Where a television mount's arm pivots at the wall, it sits in a steel fork on an upright 8 mm bolt. This part fills the wider gap, on one side of the arm, and is the bearing at that end.

Datum: the arm's face.
- A steel sleeve, 12.7 mm across, bore 10.1 mm and 28.6 mm long, runs through the arm and ends flush with that face. Another bearing takes 11 mm of its far end.
- The fork plate, painted like the arm, is 6.3 mm from the face with the arm centred; 0.3 mm of that is play. A lock nut draws the fork shut to set the drag.
- The arm is 19.05 mm wide and painted; the clamping force must go into the sleeve, not the paint.
- Radial load up to 1.7 kN; the weight of a 45 kg screen may rest on the end face.
- 20,000 slow swings, dry, no grease.
- The arm is slid sideways into the fork.
- 400,000 a year.

Bearing, thrust face and spacer can be one moulding. Acetal slides without grease on the steel bolt and on the fork's paint, and 400,000 a year pays for the tool.

The length is 6.0 mm from friction face to sleeve, which leaves the 0.3 mm of play. A hub 12.7 mm across, the inner part of the spacer, bears on the sleeve's end. Around it a skirt 19.05 mm across matches the arm's width and hides the gap, but stops 0.2 mm short of the paint. A groove between hub and skirt avoids a thick lump that would sink in moulding.

Below the hub a thin bush goes 11 mm into the sleeve. Even if it took the whole 1.7 kN, the pressure would be 1,700 / (8 x 11) = 19 MPa. Its wall is an even 0.97 mm, with the same draft inside and out. The sleeve presses the tapered bore straight, leaving about 0.15 mm of play on the bolt.

A chamfer round the friction face leads the arm into the fork.

CAD program (CadQuery, mm):

```python
"""Wall spacer. Its hub bears on the sleeve's end.

It stands on its friction face, z = 0, with the bush pointing up; the arm's face is at z = 6.0.
"""

from math import radians, tan
import cadquery as cq

HEAVY = 3.42
ARM_H = 28.575
ARM_Z = 48.3
ARM_TOP = ARM_Z + ARM_H / 2
SPACER_D = 19.05
PLAY = 0.2
SLEEVE_D = 12.7
SLEEVE_BORE = 10.1
BUSH_D, BUSH_BORE, BUSH_DEEP, DRAFT = SLEEVE_BORE + 0.25, 8.2, 11, tan(radians(0.55))  # at its root, and at its tip
SPACER_WALL = 1.8
LEAD_IN = 0.5
FORK_PLAY = 0.6  # for four coats and for the bends; the lock nut draws the fork shut
WALL_Z = 72.3
UPRIGHT_Z = WALL_Z - HEAVY
WALL_SPACER_L = UPRIGHT_Z - ARM_TOP - FORK_PLAY / 2


def rim(across):
    """The chamfer leads into the fork."""
    return [(across / 2 - 2 * LEAD_IN, 0), (across / 2, LEAD_IN)]


def skirt(length):
    """Stops just short of the arm."""
    inside, lean = SPACER_D / 2 - SPACER_WALL, length * DRAFT
    return [*rim(SPACER_D), (SPACER_D / 2 - lean, length - PLAY), (inside + lean, length - PLAY), (inside, SPACER_WALL)]


flange_outline = [*skirt(WALL_SPACER_L), (SLEEVE_D / 2, SPACER_WALL), (SLEEVE_D / 2 - 0.1, WALL_SPACER_L)]
seat = WALL_SPACER_L

tip = seat + BUSH_DEEP
result = (
    cq.Workplane("XZ")
    .polyline([(BUSH_BORE / 2 + tip * DRAFT, 0), *flange_outline, (BUSH_D / 2, seat), (BUSH_D / 2 - (BUSH_DEEP - 1) * DRAFT, tip - 1),
               (BUSH_D / 2 - 0.4, tip), (BUSH_BORE / 2, tip)])
    .close()
    .revolve(360, (0, 0, 0), (0, 1, 0))
    # both corners of the groove's floor
    .edges("%CIRCLE")
    .filter(lambda e: abs(e.Center().z - SPACER_WALL) < 0.001)
    .fillet(0.5)
)
```
